Design the bare circuit board of a micro servo: outline and drilling. Datum: board centre, seen from the component side, x toward the motor.

- It slides between rounded nylon ribs 9.66 apart onto rails that set it for a 0.8 thickness.
- The motor's can begins at x 6.4; the end wall is at x -6.1.
- A screw column, 2.4 across, stands at (-5.8, -4.6).
- Three sensor terminals, 0.5 across, come through at x -4.4, 1.8 apart about the centre line.
- Three lead cores, 0.9 across the insulation, are soldered by their stripped ends near the motor end and bow back under the board toward -x, where the case squeezes them to 0.7 at the exit.
- Two motor wires arrive at the motor end, one on each side of the lead.
- Supply 6 V, 0.49 A at stall.
- 300,000 a year, soldered on the line.

The bay sets most of the outline. At 12.0 × 9.6 mm the board has 0.06 mm between the ribs and 0.4 mm to the motor. Routing holds about ±0.1 mm, so the widest boards are 0.04 mm over the gap, and each rib then has to give by 0.02 mm, which rounded nylon does. Both corners at the lead end are cut by 2.4 mm; on the column's side that leaves about 0.2 mm of clearance.

FR4, 0.8 mm thick, is etched and routed in panels, and all components go on one side for a single reflow pass.

The terminal holes are 0.7 mm for 0.5 mm pins, so the board drops over all three at once. The lead's holes are 0.6 mm, 1.5 apart at x 4.9. Placing them at the far end from the exit gives the lead room to bow. The case's squeeze at the exit takes a pull, and the slack behind it should keep any small slip away from the solder. The motor's two 0.5 mm holes sit at the same x, 3.0 either side of the middle, so its wires stay short and apart from the lead.

The part in build123d (millimetres):

```python
"""Control board."""

from build123d import *

X_OUT = -4.85
TERMINAL_X = -3.3
TERMINAL_PITCH = 1.8
BOARD_L, BOARD_W, BOARD_T, BOARD_CORNER, X_BOARD = 12.0, 9.6, 0.8, 2.4, -3.75
LEAD_HOLES = [(4.9, y) for y in (1.5, 0, -1.5)]
POT_HOLES = [(X_OUT + TERMINAL_X - X_BOARD, n * TERMINAL_PITCH) for n in (1, 0, -1)]
MOTOR_HOLES = [(4.9, y) for y in (3.0, -3.0)]
LEAD_HOLE_D, TERMINAL_HOLE_D, WIRE_HOLE_D = 0.6, 0.7, 0.5

# Its corners at the lead end clear the screw column
with BuildPart() as board:
    with BuildSketch() as plan:
        Rectangle(BOARD_L, BOARD_W)
        chamfer(plan.vertices().group_by(Axis.X)[0], BOARD_CORNER)
        for places, diameter in ((LEAD_HOLES, LEAD_HOLE_D), (POT_HOLES, TERMINAL_HOLE_D), (MOTOR_HOLES, WIRE_HOLE_D)):
            with Locations(*places):
                Circle(diameter / 2, mode=Mode.SUBTRACT)
    extrude(amount=BOARD_T)

result = board.part
```
